- Base of a radio-controlled toy car; carries everything else. 100,000 a year.
- Datum, mm: floor midway between axles; x forward, y left, z up.
- Axles at x ±83, z 43.5, in 11 mm tubes out to y ±71.5. Wheels begin at y ±75. Gearbox feet rest at z 41.5, x ±73, y ±33.
- Body shell: rim at z 32.5. Screws at (26, ±47), and at z 43.5 at (72.8, ±65.6) and (-93.2, ±65.6).
- Splitter below z 30.5: screws (113, ±15), locating holes (108, ±23). It takes 25 N down at y 70.
- Cell, 18.6 x 68, along x at y -4.7, changed from below. Its XT30 pair, 5.2 wide and 10.2 high, lies beside it at x -6 to 10, y 11.4; the main board's half comes in from above on its lead.
- Battery door: two tongues at y ±12 hook in at the rear; it slides 3 forward to open. A captive M2.5 screw at (42, 0) holds it, in a brass insert 3.5 x 4.
- Main board: underside z 51, holes (±30.6, ±11).
- Speaker, 28 across, at (-57, 0), facing down.
- Switch: ears 19 apart about (-4, -24.4), z 29.
- Charger board: z 34.5, holes (0.4, 38.4) and (13.6, 47.6). Its USB socket faces rearward at y 51.
- Mist nozzle, 16 across, leaves at x -102, z 67. Water may spill there; the gearboxes' motors need air.
- Nothing below z 18.

Everything hangs on this part, so I make it one ABS moulding that opens straight up and down.

- The shell stands on a 2 mm deck at z 32.5. Below it a belly with a 1.8 mm floor reaches down to z 21.5. Its walls are 1.8 mm too, except that the wells' sloping sides are 1.9 to 2.4 mm and the sides of the trough between the wells thin to 1.3 mm at the floor. That depth stiffens the deck and holds the gearboxes and the cell.
- The axle housings are cut off at axle height. Their tube seats are therefore open half-rounds and need no slide.
- An upturned box forms the battery bay, 69.8 x 29.4 inside. Two ribs in it are hollowed to the cell's radius. Its roof carries the four main-board bosses.
- Bosses widen toward their roots by 0.6 degrees a side for release. The tall gearbox bosses are cored from below, which avoids thick plastic and sink marks.
- Two 4 mm pegs locate the splitter, so its screws do not take a knock on one tip alone.
- Holes through the floor serve the speaker, cool the motors and drain spilt water.
- A tail panel rises to the nozzle and is hollowed round it.

The part in build123d (millimetres):

```python
"""Chassis."""

import math
from build123d import *

AXLE_X = 83
AXLE_Z = 43.5
WALL, DRAFT = 1.8, 1
RIM_Z, DECK_T, FLOOR_Z = 32.5, 2, 21.5  # the shell stands on the chassis deck at RIM_Z
SIDES = (1, -1)
BIG_L = 8
BIG_PILOT = 2.15
BIG_CLEAR = 2.9
BIG_BOSS = 5.4
SMALL_L = 6
SMALL_PILOT = 1.9
SMALL_BOSS = 4.8
LONG_L, TIP_ROOM = 8, 0.7  # the small screw is longer where it passes more than 1.4
TAIL_X = -102
NOSE_X = 136.7
NOSE_CORNER = (130, 24)
CHEEK = [(100, 36.4, 35, 28.5, 44), (131, 23.7, 34.2, 21, 34.5), (138, 20.8, 34.1, 18, 34.4)]  # x, half width and height of rim and crease
FLARE = [(-12, 64.8), (14, 61), (40, 53), (68, 47.2)]  # side skirts: x, half width at the rim
FLARE_X = -7.4
POD_R = 16.5
POD_END = 72
BULGE_X, BULGE_Z, BULGE_R = 6, 35.5, 14  # ahead of each axle
ROOTS = {AXLE_X: 46, -AXLE_X: 58}  # half width of the bulge at each axle
HUMP_X = (-76, -34)
POD_SCREW_X, POD_SCREW_Y, SKIRT_SCREW = 10.2, 65.6, (26, 47)
TAIL_SLOT = 8.6  # half width
SPLITTER_T = 2.2
BORDER_H = 0.6
SPLITTER_SCREW, SPLITTER_PEG, SPLITTER_PEG_D = (113, 15), (108, 23), 4  # the pegs take a knock on a tip
SKIRT = [(-58.5, 49), (-52, 55), (-42, 60), (-26, 63.8), (FLARE_X, 64.6)]
SKIRT_BORDER = 4  # raised along the edge of each side plate
TUB_TOP, TUB_BOTTOM, TROUGH_Y = 41.5, 34, 32.5
FLANGE_T = 2
TUBE_R = 5.5
MOUNT_SCREW = (-10, 33)
CELL_D = 18.6
CELL_Y = -4.7
BAY_X, BAY_Y, BAY_TOP = 34.9, 14.7, 42.4
DOOR_Z, DOOR_Y, DOOR_SLIDE, DOOR_SCREW_X, TONGUE_Y, TONGUE_W = FLOOR_Z + WALL + 0.1, 16.2, 3, 42, 12, 3.6
CELL_Z = DOOR_Z + CELL_D / 2
LATCH_L = 10
LATCH_THREAD = 4
LATCH_Z = DOOR_Z + 0.5
EAR_Z, EAR_D = LATCH_Z + LATCH_L - LATCH_THREAD - 0.1, 8.2  # the undone thread drops into the door's ear
BRASS_D, BRASS_L, BRASS_BOSS = 3.5, 4, 7  # M2.5 insert
PLUG_AT, PLUG_SIZE, PLUG_BACK = (4, 11.4), (10, 5.2, 10.2), 6  # an XT30 pair on edge
BAY_HOLE, BAY_SLOT = (-17, 11.2), (11, 6)  # the XT30 passes it on its finished lead
PINCH_X, PINCH_GAP, PINCH_D, PINCH_H = -6, 1.5, 3, 5.4  # two posts on the bay's roof grip that lead
SWITCH_AT, SWITCH_PITCH, SWITCH_TRAVEL = (-4, -24.4, 29), 19, 3
CHARGE_AT = (7, 45, 34.5)
CHARGE_HOLES = [(-6.6, -6.6), (6.6, 2.6)]
USB_AT = (-12.4, 6)
USB_W = 10
VENTS, DRAIN = [(46.5, 26.5), (50, 26.5), (53.5, 26.5)], (-92, 10)  # in the floor, under the motors and under the mist unit
SPEAKER_X, SPEAKER_D, SPEAKER_H, STRAP_Y, STRAP_T = -57, 28, 5, 19.5, 1.6
PAD_T = 3
PAD_SQUEEZE = 1
STRAP_Z = FLOOR_Z + WALL + SPEAKER_H + PAD_T - PAD_SQUEEZE
BOARD_T = 1.6
THIN_BOARD_T = 1.2
MAIN_Z = 51
MAIN_SCREW = (30.6, 11)
JET_Z = 67
NOZZLE_D = 16


def tan(degrees):
    return math.tan(math.radians(degrees))


def both(half):
    """An outline that is symmetric about y = 0, from its left half."""
    return [*half, *[(x, -y) for x, y in reversed(half) if y]]


def outline(points, r=0, plane=Plane.XY):
    """A polygon as a face, with corners of radius r."""
    face = Face(Wire.make_polygon([(*p, 0) for p in points]))
    return plane * (face.fillet_2d(r, face.vertices()) if r else face)


def rect(x0, x1, y0, y1, r=0):
    return outline([(x0, y0), (x1, y0), (x1, y1), (x0, y1)], r)


def line(a, b):
    return Edge.make_line(a, b)


def path(*points):
    return [line(a, b) for a, b in zip(points, points[1:])]


def prism(face, z0, z1, draft=DRAFT):
    """The face at z0, drawn up or down to z1 and narrowing on its way."""
    face, h = face if face.normal_at().Z > 0 else -face, abs(z1 - z0)
    solid = Solid.extrude_taper(face, Vector(0, 0, h), draft) if draft else Solid.extrude(face, (0, 0, h))
    return (solid if (z1 > z0) == (solid.center().Z > 0) else solid.mirror(Plane.XY)).moved(Pos(0, 0, z0))


def post(x, y, z0, z1, d, draft=0.6):
    """A round boss or core pin, d across at z0 and narrowing toward z1."""
    h, at = abs(z1 - z0), Plane((x, y, z0), x_dir=(1, 0, 0), z_dir=(0, 0, z1 - z0))
    return Solid.make_cone(d / 2, d / 2 - h * tan(draft), h, at) if draft else Solid.make_cylinder(d / 2, h, at)


def boss(x, y, tip, root, d):
    """A boss that is d across at its free end and thickens toward its root."""
    return post(x, y, tip, root, d, -0.6)


def across(face, y0, y1):
    """A side view (x, z), drawn from y0 to y1."""
    return Solid.extrude(Plane.XZ.offset(-y0) * face, (0, y1 - y0, 0))


def along(face, x0, x1):
    """A front view (y, z), drawn from x0 to x1."""
    return Solid.extrude(Plane.YZ.offset(x0) * face, (x1 - x0, 0, 0))


def disc(x, y, r):
    return Face(Wire.make_circle(r, Plane((x, y, 0))))


def turned(points, arc=360):
    """A profile (r, z), revolved about z."""
    return Solid.revolve(outline(points, plane=Plane.XZ), arc, Axis.Z)


def cut(*shapes):
    add(list(shapes), mode=Mode.SUBTRACT)


def keep(shape):
    add(shape, mode=Mode.INTERSECT)


def pair(shape):
    """A feature on the left and its mirror image on the right."""
    return [shape, shape.mirror(Plane.XZ)]


def pilot(x, y, face, way, through, small=False, long=False):
    """The cored hole for a screw that has passed through so much before it meets this face."""
    length, d = (LONG_L if long else SMALL_L, SMALL_PILOT) if small else (BIG_L, BIG_PILOT)
    return post(x, y, face - way, face + way * (length - through + TIP_ROOM), d)


def pod(wall=0):
    """The upper half of an axle's housing, about the axle: a barrel with rounded ends."""
    r, end = POD_R - wall, POD_END - wall
    face = outline([(0, -end), (r, -end + 0.6), (r, end - 0.6), (0, end)])
    face = face.fillet_2d(2.6 - wall, [v for v in face.vertices() if v.X > 1])
    return Solid.revolve(face, 180, Axis((0, 0, 0), (0, -1, 0)))


SHELL_SCREWS = [*[(x - POD_SCREW_X, s * POD_SCREW_Y, AXLE_Z) for x in ROOTS for s in SIDES],
                *[(SKIRT_SCREW[0], s * SKIRT_SCREW[1], RIM_Z) for s in SIDES]]


def tail_slot(play=0):
    """The slot in the tail through which the nozzle passes as the shell is lowered."""
    r = TAIL_SLOT - play
    return Face(Wire([Edge.make_three_point_arc((r, JET_Z), (0, JET_Z + r), (-r, JET_Z)),
                      *path((-r, JET_Z), (-r - 0.6, RIM_Z - 1), (r + 0.6, RIM_Z - 1), (r, JET_Z))]))


def border(points, width, beyond=0):
    """A strip inside an edge that runs counterclockwise through the points."""
    edge = Edge.make_spline(points)
    places = [k / (2 * len(points)) for k in range(2 * len(points) + 1)]
    beside = lambda way: Edge.make_spline([edge @ t + (edge % t).rotate(Axis.Z, 90) * way for t in places])
    outer, inner = beside(-beyond) if beyond else edge, beside(width)
    return Face(Wire([outer, line(outer @ 1, inner @ 1), inner, line(inner @ 0, outer @ 0)]))


def deck_outline():
    """Under the shell's rim, and out round the side skirts."""
    (x, y), front, rear = NOSE_CORNER, ROOTS[AXLE_X], ROOTS[-AXLE_X]
    bulge, back, skirt = BULGE_X + BULGE_R, -AXLE_X - POD_R - 0.3, (AXLE_X - POD_R - 3.5, FLARE[-1][1] + 0.7)
    half = [*path((x - 0.3, y - 0.3), (AXLE_X + bulge, CHEEK[0][1] - 1.3), (AXLE_X + bulge, front), (AXLE_X - POD_R - 1, front), skirt),
            Edge.make_spline([skirt, *FLARE[-2:0:-1], SKIRT[-1]]), Edge.make_spline(SKIRT[::-1]),
            *path(SKIRT[0], (bulge - AXLE_X, SKIRT[0][1] - 1), (bulge - AXLE_X, rear), (back, rear), (back, 26), (TAIL_X, 26), (TAIL_X, 0))]
    nose = Edge.make_three_point_arc((x - 0.3, 0.3 - y), (NOSE_X - 0.3, 0), (x - 0.3, y - 0.3))
    return Face(Wire([*half, *[e.mirror(Plane.XZ) for e in half], nose]))


def tub(wall=0):
    """The belly: a box under each axle, a well under each pair of motors and a trough between them."""
    top, low, parts = RIM_Z + wall / 2 - 1 + bool(wall), FLOOR_Z + wall, []
    for x, half in ROOTS.items():
        box = rect(x - POD_R + wall + 0.2, x + BULGE_X + BULGE_R - 0.4 - wall, wall + 0.4 - half, half - 0.4 - wall, 2.2 - wall)
        parts.append(prism(box, low, AXLE_Z + 1 if wall else top, -DRAFT))
    front = lambda w0, w1: outline([(wall - w0, top), (w0 - wall, top), (w1 - wall * 0.6, low), (wall * 0.6 - w1, low)])
    wells = [along(front(TUB_TOP, TUB_BOTTOM), -80, 80) & prism(rect(x0 + wall, x1 - wall, -50, 50), top + 1, low - 1, 2)
             for x0, x1 in ((-72, HUMP_X[1] - 0.5), (-HUMP_X[1], 74))]
    return [*parts, *[w.solids()[0] for w in wells], along(front(TROUGH_Y, TROUGH_Y - 1), -50, 50)]


def lower_pod(x, wall=0):
    """The black lower halves of an axle's two housings, each with the wall that closes the box."""
    start = ROOTS[x] - WALL - 0.3
    with BuildPart() as housing:
        add(pod(wall).mirror(Plane.XY).moved(Pos(x, 0, AXLE_Z)))
        keep(Solid.make_box(60, 60, 60, Plane((x - 30, start + 1 - 4 * wall, 0))))
        if not wall:
            wall_end = along(outline([(start, RIM_Z - 0.5), (ROOTS[x], RIM_Z - 0.5), (ROOTS[x], RIM_Z), (ROOTS[x] + 0.2, AXLE_Z),
                                      (start + 0.2, AXLE_Z)]), x - 20, x + 20)
            add((wall_end & prism(rect(x - POD_R - 0.25, x + POD_R + 0.25, 30, 70), RIM_Z - 0.5, AXLE_Z + 1, 0.7)).solids()[0])
    return pair(housing.part.solids()[0])


def grille():
    return [(SPEAKER_X + 4 * (i + j / 2), 3.5 * j) for j in range(-2, 3) for i in range(-2, 3) if abs(i + j) < 3]


def door_outline(play=0, slide=0):
    x, y, ear = BAY_X + 0.6 + play, DOOR_Y + play, 4.5 + play
    return outline(both([(DOOR_SCREW_X + ear + slide, ear), (x + slide, ear), (x + slide, y), (-x, y)]), 1)


floor, (sx, sy, sz), under = FLOOR_Z + WALL, SWITCH_AT, RIM_Z - DECK_T
with BuildPart() as chassis:
    add(prism(deck_outline(), RIM_Z, under, 0))
    plate = (prism(border(SKIRT[::-1], SKIRT_BORDER), RIM_Z, RIM_Z + BORDER_H, 0) & prism(rect(SKIRT[0][0] + 4.5, FLARE_X - 0.3, 0, POD_END), RIM_Z, RIM_Z + 1))
    add(pair(plate.solids()[0]))
    add(tub())
    for x, half in ROOTS.items():
        add(lower_pod(x))
        add(pair(prism(rect(x + POD_R - 1, x + BULGE_X + BULGE_R - 0.05, half - 9.8, half - 0.05), RIM_Z - 1, BULGE_Z)))
    cut(*tub(WALL))
    for x in ROOTS:
        with BuildPart(mode=Mode.PRIVATE) as room:
            add(lower_pod(x, WALL))
            cut(*pair(prism(rect(x - POD_R, x - POD_SCREW_X + 4.3, POD_SCREW_Y - 4.3, POD_END, 1.5), AXLE_Z - 20, AXLE_Z + 1)))
        cut(room.part, across(disc(x, AXLE_Z, TUBE_R + 0.02), POD_END - 4, POD_END + 1),
            across(disc(x, AXLE_Z, TUBE_R + 0.02), -POD_END - 1, 4 - POD_END))
    # Tail panel under the nozzle
    add((along(tail_slot(0.2), TAIL_X - 1, TAIL_X + 5) & across(outline([(TAIL_X, RIM_Z), (TAIL_X + 3, RIM_Z), (TAIL_X + 2.5, JET_Z - 4),
                                                                         (TAIL_X + 1.1, JET_Z - 4)]), -20, 20)).solids()[0])
    cut(along(disc(0, JET_Z, NOZZLE_D / 2 + 0.3), TAIL_X - 1, TAIL_X + 4))
    # Battery bay with the door's rebate, the cell's saddles and the lead's hole
    add(prism(rect(-BAY_X - WALL, BAY_X + WALL, -BAY_Y - WALL, BAY_Y + WALL, 2.8), floor - 0.5, BAY_TOP + WALL, 0.7))
    add([prism(rect(-BAY_X - 1, BAY_X + DOOR_SLIDE + 2.6, -DOOR_Y - 2, DOOR_Y + 2, 2), floor - 0.5, DOOR_Z + WALL),
         prism(rect(BAY_X, DOOR_SCREW_X + DOOR_SLIDE + 6.8, -6.5, 6.5, 4), floor - 0.5, EAR_Z + WALL)])
    add(boss(DOOR_SCREW_X, 0, EAR_Z + BRASS_L + 0.1, EAR_Z, BRASS_BOSS))
    r = EAR_D / 2 + 0.2
    cut(prism(rect(DOOR_SCREW_X - r, DOOR_SCREW_X + DOOR_SLIDE + r, -r, r, 3), DOOR_Z - 0.1, EAR_Z))
    with BuildPart(mode=Mode.PRIVATE) as bay:
        add(prism(rect(-BAY_X, BAY_X, -BAY_Y, BAY_Y, 1), DOOR_Z - 0.1, BAY_TOP, 0.7))
        for x in (-24, 24):
            cut(prism(rect(x - 0.7, x + 0.7, -BAY_Y - 1, CELL_Y + CELL_D / 2 + 0.8), BAY_TOP + 1, CELL_Z + 2, 0.6))
        add(along(disc(CELL_Y, CELL_Z, CELL_D / 2 + 0.1), -30, 30))
        back, plug_top = PLUG_AT[0] - PLUG_SIZE[0] - 1.2, DOOR_Z + PLUG_SIZE[2]
        cut(prism(rect(back, PLUG_AT[0] + PLUG_BACK, PLUG_AT[1] - 0.7, PLUG_AT[1] + 0.7), BAY_TOP + 1, plug_top + 0.3, 0.6))
        cut(prism(rect(back - 0.8, back + 0.8, PLUG_AT[1] - 2, BAY_Y + 1), BAY_TOP + 1, plug_top - 1.4, 0.6))
    cut(bay.part, prism(door_outline(0.2, DOOR_SLIDE), FLOOR_Z - 1, DOOR_Z, 0), post(DOOR_SCREW_X, 0, EAR_Z - 1, EAR_Z + BRASS_L + 1, BRASS_D, 0))
    (x, y), (w, h), roof = BAY_HOLE, BAY_SLOT, BAY_TOP + WALL
    cut(prism(rect(x - w / 2, x + w / 2, y - h / 2, y + h / 2, 0.6), BAY_TOP - 1, roof + 1, 0))
    add([post(PINCH_X, y + s * (PINCH_GAP + PINCH_D) / 2, roof - 0.5, roof + PINCH_H, PINCH_D + 0.1) for s in SIDES])
    cut(*pair(prism(rect(-BAY_X - WALL - 0.3, 1 - BAY_X, TONGUE_Y - TONGUE_W / 2 - 0.3, TONGUE_Y + TONGUE_W / 2 + 0.3), FLOOR_Z - 1,
                    DOOR_Z + WALL + 0.2, 0.6)))
    # Switch pocket
    add(prism(rect(sx - 7.6, sx + 7.6, sy - 4.6, sy + 4.6, 2.5), floor - 0.5, sz))
    cut(prism(rect(sx - 6, sx + 6, sy - 3, sy + 3, 1), FLOOR_Z - 1, sz - 1.6),
        prism(rect(sx - 1.5 - SWITCH_TRAVEL - 0.2, sx + 1.7 + SWITCH_TRAVEL, sy - 1.8, sy + 1.8), sz - 2, sz + 1, 0))
    # Speaker seat and grille
    add(turned([(SPEAKER_D / 2 + 0.15, floor - 0.5), (SPEAKER_D / 2 + 1.4, floor - 0.5), (SPEAKER_D / 2 + 1.3, floor + 2),
                (SPEAKER_D / 2 + 0.2, floor + 2)]).moved(Pos(SPEAKER_X, 0, 0)))
    cut(*[post(x, y, FLOOR_Z - 1, floor + 1, 2, 0) for x, y in grille()])
    # Air for the motors, drains for spilt water, and the sill of the charging port
    cut(*[slot for x, y in VENTS for e in SIDES
          for slot in pair(prism(rect(e * x - 0.8, e * x + 0.8, y - 4, y + 4, 0.6), FLOOR_Z - 1, floor + 1))])
    cut(*pair(post(*DRAIN, FLOOR_Z - 1, floor + 1, 3, 0)))
    (cx, cy, cz), (ux, uy) = CHARGE_AT, USB_AT
    add(prism(rect(cx + ux - 1.4, cx + ux + 0.8, cy + uy - USB_W / 2, cy + uy + USB_W / 2), RIM_Z - 0.5, cz))
    add([post(cx + x, cy + y, RIM_Z - 1, cz - SMALL_L - 0.8, SMALL_BOSS) for x, y in CHARGE_HOLES])
    # Screw bosses: place, top, foot, what the screw passes first, long screw
    bosses = [*[(sx + s * SWITCH_PITCH / 2, sy, sz, floor, 0.5, False) for s in SIDES],
              *[(cx + x, cy + y, cz, RIM_Z, THIN_BOARD_T, False) for x, y in CHARGE_HOLES],
              *[(SPEAKER_X, s * STRAP_Y, STRAP_Z, floor, STRAP_T, True) for s in SIDES],
              *[(e * MAIN_SCREW[0], s * MAIN_SCREW[1], MAIN_Z, BAY_TOP + WALL, BOARD_T, True) for e in SIDES for s in SIDES]]
    for x, y, top, foot, through, long in bosses:
        add(boss(x, y, top, foot - 0.5, SMALL_BOSS))
        cut(pilot(x, y, top, -1, through, True, long))
    for e in SIDES:
        for s in SIDES:
            x, y = e * (AXLE_X + MOUNT_SCREW[0]), s * MOUNT_SCREW[1]
            add(boss(x, y, AXLE_Z - FLANGE_T, floor - 0.5, BIG_BOSS - 0.2))
            cut(pilot(x, y, AXLE_Z - FLANGE_T, -1, FLANGE_T), post(x, y, FLOOR_Z - 1, AXLE_Z - BIG_L - 2.2, BIG_CLEAR + 0.3))
    for s in SIDES:
        add(boss(SPLITTER_SCREW[0], s * SPLITTER_SCREW[1], under + 7.4, RIM_Z - 1, BIG_BOSS))
        cut(pilot(SPLITTER_SCREW[0], s * SPLITTER_SCREW[1], under, 1, SPLITTER_T))
    add(pair(post(*SPLITTER_PEG, under, under - SPLITTER_T, SPLITTER_PEG_D, 1)))
    for x, y, z in SHELL_SCREWS:
        cut(post(x, y, z - 3, z + 1, BIG_CLEAR, 0), boss(x, y, z - DECK_T, FLOOR_Z - 1, BIG_BOSS))

result = chassis.part
```
